A robot's central column needs steadying at two heights by the parts around it. Design one plate that is welded round the column and serves both places. Datum is the column's axis, y fore and aft.

- The column is a steel tube, 40 mm square with 3 mm corner radii. The plate slides along it to its place.
- Lower place: a 2 mm deck lies on top, with a 46 mm slot along x.
- Upper place: two plastic plates, 20 mm together, lie on top. Their opening is 248 mm along x and 92 mm along y.
- Both are held by M5 screws from above at x ±20, y ±70. Nobody can reach a nut underneath.
- Cables climb beyond x ±38.

The deck holds the column against up to 520 N fore and aft. We build 300 robots a year, two plates in each.

No nut can be held underneath, so the threads must be in the plate. 5 mm of S235 steel gives six turns of M5, and it welds to the column. It is laser-cut flat, then tapped.

The outline is 62 × 166 mm. Its length carries the screws past the 92 mm opening, and its half width of 31 mm leaves the cables free. The hole for the column is 40.35 mm square, under 0.2 mm clearance a side, so the plate slides to its height. As it is only 5 mm thick, that play still lets it tilt by about 3.3°, which is 4 mm at the screws, so a jig must hold it square for welding.

Between column and screws there is a 38 × 30 mm window at each end, with a 12 mm rib on either side of it. If one end took all 520 N, its two ribs would see 520 / (2 × 12 × 5) = 4.3 MPa. Each of the four screws takes 130 N.

The part in build123d (millimetres):

```python
"""Column flange."""

from build123d import *

PLATE_T = 5
COLUMN = 40
COLUMN_R = 3
FLANGE, FLANGE_HOLES, FLANGE_WINDOW, FLANGE_WINDOW_Y = (62, 166, 10), (40, 140), (38, 30, 6), 46


def corners(size, at=(0, 0)):
    return [(at[0] + s * size[0] / 2, at[1] + v * size[1] / 2) for s in (1, -1) for v in (1, -1)]


with BuildPart() as flange:
    with BuildSketch():
        RectangleRounded(*FLANGE)
        RectangleRounded(COLUMN + 0.35, COLUMN + 0.35, COLUMN_R, mode=Mode.SUBTRACT)
        with Locations((0, FLANGE_WINDOW_Y), (0, -FLANGE_WINDOW_Y)):
            RectangleRounded(*FLANGE_WINDOW, mode=Mode.SUBTRACT)
        with Locations(*corners(FLANGE_HOLES)):
            Circle(2.5, mode=Mode.SUBTRACT)
    extrude(amount=PLATE_T)

result = flange.part
```
